The two gear motors of a small tracked robot need a mount that keeps the wheels' leverage out of the 3 mm acrylic deck. The deck can be cut wherever you like.

Datum: x back from the motor shafts, y from the centre line, z up from the deck's underside. The motors stand above the deck with their mounting faces at y = ±36, looking inward, and their shafts at z = 16.8. Each face has a 4 mm locating peg at x = 11, z = 16.8, and two M3 through holes at x = 20.5, z = 8.0 and 25.5. The 5.4 mm shaft also sticks out 9 mm inward.

Each wheel's load acts at y = ±80: 2.6 N in use, 25 N when a child leans on the robot. Stay within 7 mm below the deck and 43 mm above its underside. We build 4,000 robots a year, used indoors.

The wheel load sits 44 mm outside the motor's face, so what matters is bending. One U across the robot lets the left and right moments balance in metal, and the deck only carries weight.

It is 5052-H32 sheet, 2 mm thick, lasered and bent at a 2 mm inside radius. The flat lies under the deck, and the arms rise 31 mm above its underside with their outer faces at y = ±36.

The front edge stops at x = 5, which clears the inner shaft end by 2.3 mm. The rear edge is at x = 27.

Four holes in the flat and two in each arm are 4.2 mm, for M3 clinch nuts, so nobody has to hold a nut behind a motor. The peg's hole is 4.5 mm.

The weakest section crosses two holes in the flat, where 13.6 mm of width is left. With a child leaning, 25 N × 48 mm / 9.1 mm³ = 132 MPa, below the yield of about 190.

The model, in build123d:

```python
"""Motor bracket."""

import math
from build123d import *

SIDES = (-1, 1)  # left, right
PITCH = 8.3
CLEAT_H = 3.2
TEETH = 20
PITCH_R = PITCH / 2 / math.sin(math.pi / TEETH)
PIN_Z = CLEAT_H + 0.05
AXLE_Z = PIN_Z + PITCH_R
DECK_T = 3
LOWER_Z = 16
MOTOR_HOLE_X = 20.5
MOTOR_HOLES = 17.5
MOTOR_PEG_X = 11
MOTOR_Y = 36
BRACKET_T, BRACKET_R, BRACKET_Z, ARM_CORNER = 2, 2, LOWER_Z - DECK_T, 2
BEND_Y = MOTOR_Y - BRACKET_T - BRACKET_R
MOTOR_BRACKET = (5, 27, 31)
BRACKET_SCREW_INSET, BRACKET_SCREW_Y, CLINCH_HOLE, PEG_HOLE, TAIL_NOTCH_R = 5.5, 20, 4.2, 4.5, 12
TAIL_HOLE = (109, 0)
GRID = 2.54


def across(y):
    """The upright plane at y, running fore and aft; its normal points to -y."""
    return Plane.XZ.offset(-y)


def bracket_screws(*brackets):
    return [(x, side * BRACKET_SCREW_Y) for front, rear, _ in brackets for x in (front + BRACKET_SCREW_INSET, rear - BRACKET_SCREW_INSET) for side in SIDES]


def bracket_base(bracket):
    """The flat between the bends, with holes for four clinch nuts; the cut at TAIL_HOLE lies well behind this bracket and takes nothing off it."""
    front, rear, _ = bracket
    with BuildSketch() as base:
        with Locations((front, 0)):
            Rectangle(rear - front, 2 * BEND_Y, align=(Align.MIN, Align.CENTER))
        with Locations(*bracket_screws(bracket)):
            Circle(CLINCH_HOLE / 2, mode=Mode.SUBTRACT)
        with Locations(TAIL_HOLE):
            Circle(TAIL_NOTCH_R, mode=Mode.SUBTRACT)
    return base.sketch


def bracket_arm(bracket):
    """An arm above its bend, seen from the left."""
    front, rear, height = bracket
    with BuildSketch() as arm:
        with Locations((front, BRACKET_R)):
            Rectangle(rear - front, height - BRACKET_R, align=Align.MIN)
        fillet(arm.vertices().group_by(Axis.Y)[-1], ARM_CORNER)
    return arm.sketch


def motor_arm():
    with BuildSketch() as arm:  # the TT motor's two holes and its locating peg
        add(bracket_arm(MOTOR_BRACKET))
        with Locations(*row(2, MOTOR_HOLE_X, AXLE_Z - BRACKET_Z, pitch=MOTOR_HOLES)):
            Circle(CLINCH_HOLE / 2, mode=Mode.SUBTRACT)
        with Locations((MOTOR_PEG_X, AXLE_Z - BRACKET_Z)):
            Circle(PEG_HOLE / 2, mode=Mode.SUBTRACT)
    return arm.sketch


def row(count, x=0, y=0, along_x=False, pitch=GRID):
    steps = [(k - (count - 1) / 2) * pitch for k in range(count)]
    return [(x + s, y) if along_x else (x, y + s) for s in steps]


bracket = MOTOR_BRACKET
arm = motor_arm()

front, rear, _ = bracket
with BuildPart() as sheet:
    extrude(bracket_base(bracket), amount=BRACKET_T, dir=(0, 0, -1))
    with BuildSketch(across(BEND_Y)):
        with Locations((front, 0)):
            Rectangle(rear - front, BRACKET_T, align=(Align.MIN, Align.MAX))
    bend = revolve(axis=Axis((0, BEND_Y, BRACKET_R), (1, 0, 0)), revolution_arc=90, mode=Mode.PRIVATE)
    upright = extrude(across(MOTOR_Y) * arm, amount=BRACKET_T, dir=(0, -1, 0), mode=Mode.PRIVATE)
    add([bend, upright])
    mirror([bend, upright], about=Plane.XZ)

result = sheet.part
```
